Two of these, back to back in one cylinder, close the jaws of a sprue gripper, which makes 3,000 a year. Each slides in a hard anodised oval bore, 18 x 10 mm, and carries a lip seal 2.3 mm wide that sits on an oval of 14.4 x 6.4 mm. Air at 5 bar enters at the middle between the two, through a 2 mm hole that must never be shut off. The outer end pushes with 79 N on the flat, 5.7 mm wide tail of a jaw, 9.3 mm from the middle at rest on one side and 9.6 mm on the other; the tail tilts from 4 degrees one way to 10 the other over a 4 mm stroke. The tail pushes the piston back with only 8.8 N. Mould tools may have two plates and no slides.

With 8.8 N for the return, the piston must slide easily, so it is moulded in acetal and is 0.25 mm smaller than the bore. The outer end is a crown of 8 mm radius and 5.4 mm width, on which the tilting tail rocks without meeting an edge. Under 79 N the contact pressure peaks at about 42 MPa, which acetal bears.

Coring from the pressure side brings the moulding's side walls down to about 3.2 mm, which limits sinking, and still leaves 1.5 mm under the seal. Two pads 0.5 mm high keep 1 mm open between the pair for the air.

The seal's groove is an undercut that a two-plate mould can't form. The sides are drafted both ways from a parting line at the groove's middle, and the groove, 2.5 mm wide, is then milled. That takes the seam away from under the seal.

The part in OpenSCAD (millimetres):

```openscad
// Piston.

$fn = 96;
eps = 0.01;

BORE_L = 18;
BORE_W = 10;
LEAD_IN = 0.3;
PISTON_L = 9.45;
PISTON_PLAY = 0.25;
PISTON_WALL = 1.5;
PISTON_DRAFT = 0.5;
// keep the inlet open between the pistons
PAD_D = 2;
PAD_H = 0.5;
PAD_Y = 3.2;
// milled, so that no mould seam lies under the seal
GROOVE_Z = 1.7;
GROOVE_W = 2.5;
GROOVE_R = 3.2;
CROWN_R = 8;
CROWN_H = 1.75;
CROWN_W = 5.4;
PISTON_PARTING = GROOVE_Z + GROOVE_W / 2;

straight = BORE_L - BORE_W;
top = PISTON_L - CROWN_H;

module slot(r) {
    hull()
        for (x = [-1, 1] * straight / 2)
            translate([x, 0]) circle(r);
}

// a slot with the given half profile, which must be convex
module profiled_slot(points) {
    hull()
        for (x = [-1, 1] * straight / 2)
            translate([x, 0, 0]) rotate_extrude() polygon(points);
}

// drafted both ways from the middle of the groove
module body() {
    r = (BORE_W - PISTON_PLAY) / 2;
    r_top = r - (top - PISTON_PARTING) * tan(PISTON_DRAFT);
    r_bottom = r - (PISTON_PARTING - PAD_H) * tan(PISTON_DRAFT);
    profiled_slot([
        [0, PAD_H],
        [r_bottom - LEAD_IN, PAD_H],
        [r_bottom + LEAD_IN * sin(PISTON_DRAFT), PAD_H + LEAD_IN * cos(PISTON_DRAFT)],
        [r, PISTON_PARTING],
        [r_top, top],
        [0, top]
    ]);
}

// the crown, on which the tail rocks
module crown() {
    rotate([90, 0, 0])
        linear_extrude(CROWN_W, center = true)
            intersection() {
                translate([0, PISTON_L - CROWN_R]) circle(CROWN_R, $fn = 192);
                translate([-BORE_L / 2, top - eps]) square([BORE_L, CROWN_H + 2 * eps]);
            }
}

// cored out from the pressure side
module core() {
    r = GROOVE_R - PISTON_WALL;
    fillet_r = PISTON_WALL / 2;
    ceiling = top - PISTON_WALL;
    fillet_z = ceiling - fillet_r;
    fillet_x = r - (fillet_z - PAD_H) * tan(PISTON_DRAFT) - fillet_r / cos(PISTON_DRAFT);
    steps = 24;
    profiled_slot(concat(
        [[0, PAD_H - eps], [r, PAD_H - eps], [r, PAD_H]],
        [for (i = [0 : steps])
            let (a = PISTON_DRAFT + (90 - PISTON_DRAFT) * i / steps)
            [fillet_x + fillet_r * cos(a), fillet_z + fillet_r * sin(a)]],
        [[0, ceiling]]
    ));
}

// The piston before its groove is cut.
module piston_moulding() {
    difference() {
        union() {
            body();
            crown();
        }
        core();
    }
    for (y = [-PAD_Y, PAD_Y])
        translate([0, y, 0]) cylinder(h = PAD_H + eps, d = PAD_D);
}

module piston() {
    difference() {
        piston_moulding();
        translate([0, 0, GROOVE_Z])
            linear_extrude(GROOVE_W)
                difference() {
                    slot(BORE_W / 2);
                    slot(GROOVE_R);
                }
    }
}

piston();
```
